Design the tool mount at the end of a small robot wrist. Measure from the wrist's fixed front face, outward.

The turning hub is 24.97 mm in diameter and ends at 8 mm. Two 3 mm pins stand 3 mm out of its end on a 16 mm circle. Round its side, 45° from the pins, are four conical seats 4.5 mm wide, centred at 4.3 mm. The hub can only be fixed from the side, as its middle carries three 1.5 mm cable cores that go on to the tool.

Tools mount at 16 mm to ISO 9409-1-31.5-4-M5, with the 5 mm dowel 45° from the pins. A 4 mm status lamp, 5 mm long, must show at the side, with its lead going inward.

Stay at least 0.5 mm off the fixed face and within the 52 mm barrel. Peak torque is 8.5 N m. It is wet at times. 120 a year.

Side fixing and torque decide this part. Four radial M4 threads at 4.5 mm take cone-point screws. The hub's seats lie 0.2 mm nearer the wrist, so the cones draw the hub's end hard against a 3 mm web. The screws only pull.

The pins carry the torque: 8.5/0.016 = 530 N each, or about 59 MPa on 3 x 3 mm of slot wall. That suits 7075-T6. The slots are radial, 0.04 mm wider and 0.6 mm longer than the pins, so the 25 mm bore alone centres the hub.

The outside is 46 mm and the body runs from 1 to 16 mm. The ISO pilot is 20 mm wide and 5 mm deep, and a 9 mm hole in the web passes the cores. The lamp sits in a side hole at 13 mm that opens into the pilot. The flange is turned from both ends.

CAD program (CadQuery, mm):

```python
"""Tool flange."""

import math
import cadquery as cq

JOINT_GAP = 1
HUB_OUT = 8
BOSS_SCREW = 3.5
BOSS_ANGLES = (45, 135, 225, 315)
HUB_DOWEL = 3
HUB_DOWEL_OUT = 3
HUB_DOWEL_PCD = 16
HUB_WAY = 9
SLOT_PLAY, SLOT_OVER = 0.04, 0.6  # a hub's dowels enter radial slots, so much wider and longer than they are thick: its pilot alone centres the link
CONE_M = 4
HUB_D = 25
FLANGE_D, FLANGE_Z, ISO_PCD, ISO_PILOT, ISO_DOWEL = 46, 16, 31.5, 20, 5  # ISO 9409-1-31.5-4-M5
STATUS_ANGLE = 70
STATUS_Z = FLANGE_Z - 3


def polar(r, angle, z=0):
    return (r * math.cos(math.radians(angle)), r * math.sin(math.radians(angle)), z)


def turned(*corners):
    """A round piece from the corners (diameter, z) or (diameter, z, chamfer) of its half section."""
    points, cut = [cq.Vector(c[0] / 2, c[1], 0) for c in corners], []
    for k, (corner, p) in enumerate(zip(corners, points)):
        if len(corner) > 2:
            cut += [p + (q - p).normalized() * corner[2] for q in (points[k - 1], points[(k + 1) % len(points)])]
        else:
            cut.append(p)
    return cq.Workplane("XZ").polyline(cut).close().revolve(360, (0, 0, 0), (0, 1, 0))


def radial_drill(d, depth, z, angle):
    """A drill that enters the flange's rim towards its axis."""
    rim = cq.Plane(origin=polar(FLANGE_D / 2, angle, z), xDir=(0, 0, 1), normal=polar(1, angle))
    return cq.Workplane(rim).circle(d / 2).extrude(-depth)


ISO_SCREWS = [polar(ISO_PCD / 2, a) for a in BOSS_ANGLES]
FLANGE_SCREWS = [a - 45 for a in BOSS_ANGLES]


def make_tool_flange():
    """ISO 9409-1-31.5-4-M5. The hub is drawn against its web, and drives it by two dowels."""
    web = HUB_OUT + HUB_DOWEL_OUT
    flange = turned((HUB_D, JOINT_GAP, 0.5), (FLANGE_D, JOINT_GAP, 0.3), (FLANGE_D, FLANGE_Z, 0.5), (ISO_PILOT, FLANGE_Z, 0.5),
                    (ISO_PILOT, web), (HUB_WAY, web, 0.5), (HUB_WAY, HUB_OUT), (HUB_D, HUB_OUT))
    dowel_slots = (
        cq.Workplane("XY", origin=(0, 0, HUB_OUT))
        .polarArray(HUB_DOWEL_PCD / 2, BOSS_ANGLES[0], 360, 2)
        .slot2D(HUB_DOWEL + SLOT_OVER, HUB_DOWEL + SLOT_PLAY)
        .extrude(HUB_DOWEL_OUT)
    )
    flange = (
        flange.cut(dowel_slots)
        .faces(">Z").workplane(origin=(0, 0, FLANGE_Z))
        .pushPoints(ISO_SCREWS).hole(5)
        .faces(">Z").workplane(origin=(0, 0, FLANGE_Z))
        .pushPoints([(ISO_PCD / 2, 0)]).hole(ISO_DOWEL, 4.6)
    )
    for angle in FLANGE_SCREWS:
        flange = flange.cut(radial_drill(CONE_M, 12, JOINT_GAP + BOSS_SCREW, angle))  # M4
    return (
        flange.cut(radial_drill(4, 4, STATUS_Z, STATUS_ANGLE))
        .cut(radial_drill(3.2, (FLANGE_D - ISO_PILOT) / 2 + 0.5, STATUS_Z, STATUS_ANGLE))
    )


result = make_tool_flange()
```
